A motor's plain 14 mm shaft sits in a slit steel socket, 18 mm outside, and this ring must squeeze the two together so that they pass 8 N m at peak, in either direction, at 1,000 rpm. With the socket's mouth as datum, the ring may occupy the first 10.5 mm of height, inside a fixed 44 mm bore, and a 2.4 mm hole crosses the socket's wall 5 mm up. The only access is an 8 mm hole in the surrounding wall, 5 mm up and 14 mm to one side of the axis, through which a key has to find the ring's screw; when slack, the ring must neither fall off nor turn on the socket. It works dry and indoors, and 1,200 are needed a year.

A single screw across one slit can be reached from one side, so the ring is a split collar: 18 mm bore, 38 mm outside, 10 mm high, with a 1.5 mm slit.

The M4 screw lies 14 mm off the axis at mid-height, in line with the key hole. Its head seats in a counterbore 8 mm from the centre line, so the head sweeps about 42 mm and clears the 44 mm bore. The far side of the slit is threaded. With a class 12.9 screw tightened to 4.9 N m, I estimate a grip of 17 N m, twice the peak, to be confirmed by test.

A 2 mm radial hole holds a spring pin whose tip stands loose in the socket's wall. It keeps the slack ring in place without hindering the squeeze. A flat opposite the slit, 17 mm from the axis, helps the balance.

Tempered 42CrMo4 takes the screw's load in its thread. The ring is turned from bar, then counterbored, tapped, slit and blackened.

The model, in FreeCAD:

```python
"""Clamp ring. Squeezes the socket onto the motor's shaft."""

import FreeCAD as App
import Part
from FreeCAD import Vector

EDGE = 0.3  # broken edges and the mouths of holes
LEAD = 0.5  # lead-in on pilots and seats
CLEARANCE = {2.5: 2.7, 3: 3.4, 4: 4.5}
COUNTERBORE = {3: 6, 4: 7.5}
CLAMP_OFFSET = 14
CLAMP_D, CLAMP_W, CLAMP_SLIT = 38, 10, 1.5
CLAMP_M = 4
CLAMP_SEAT, CLAMP_FLAT = 8, 17  # head's seat and balancing flat, from the axis
CLAMP_PIN_D = 2
SOCKET_OD = 18
Y = Vector(0, 1, 0)
Z = Vector(0, 0, 1)

ring = Part.makeCylinder(CLAMP_D / 2, CLAMP_W)
ring = ring.cut(Part.makeCylinder(SOCKET_OD / 2, CLAMP_W))
ring = ring.makeChamfer(LEAD, [e for e in ring.Edges if isinstance(e.Curve, Part.Circle)])
ring.rotate(Vector(0, 0, 0), Z, 180)  # the seams fall in the slit

# Slit and balancing flat
ring = ring.cut(Part.makeBox(CLAMP_D, CLAMP_SLIT, CLAMP_W, Vector(-CLAMP_D, -CLAMP_SLIT / 2, 0)))
ring = ring.cut(Part.makeBox(CLAMP_D, CLAMP_D, CLAMP_W, Vector(CLAMP_FLAT, -CLAMP_D / 2, 0)))

# Clamp screw: head's seat, clearance up to the slit, thread beyond it
seat = Vector(-CLAMP_OFFSET, -CLAMP_SEAT, CLAMP_W / 2)
ring = ring.cut(Part.makeCylinder(COUNTERBORE[CLAMP_M] / 2, CLAMP_D, seat - Y * CLAMP_D, Y))
ring = ring.cut(Part.makeCylinder(CLEARANCE[CLAMP_M] / 2, CLAMP_SEAT, seat, Y))
ring = ring.cut(Part.makeCylinder(CLAMP_M / 2, CLAMP_D, seat, Y))

# Pin hole, its chamfered mouth carried on past the round wall
mouth = Vector(0, -CLAMP_D / 2 + EDGE, CLAMP_W / 2)
pin = Part.makeCylinder(CLAMP_PIN_D / 2, CLAMP_D / 2 - EDGE, mouth, Y)
pin = pin.fuse(Part.makeCone(CLAMP_PIN_D / 2 + 2 * EDGE, CLAMP_PIN_D / 2, 2 * EDGE, mouth - Y * (2 * EDGE), Y))
ring = ring.cut(pin)

result = ring
Part.show(result)
```
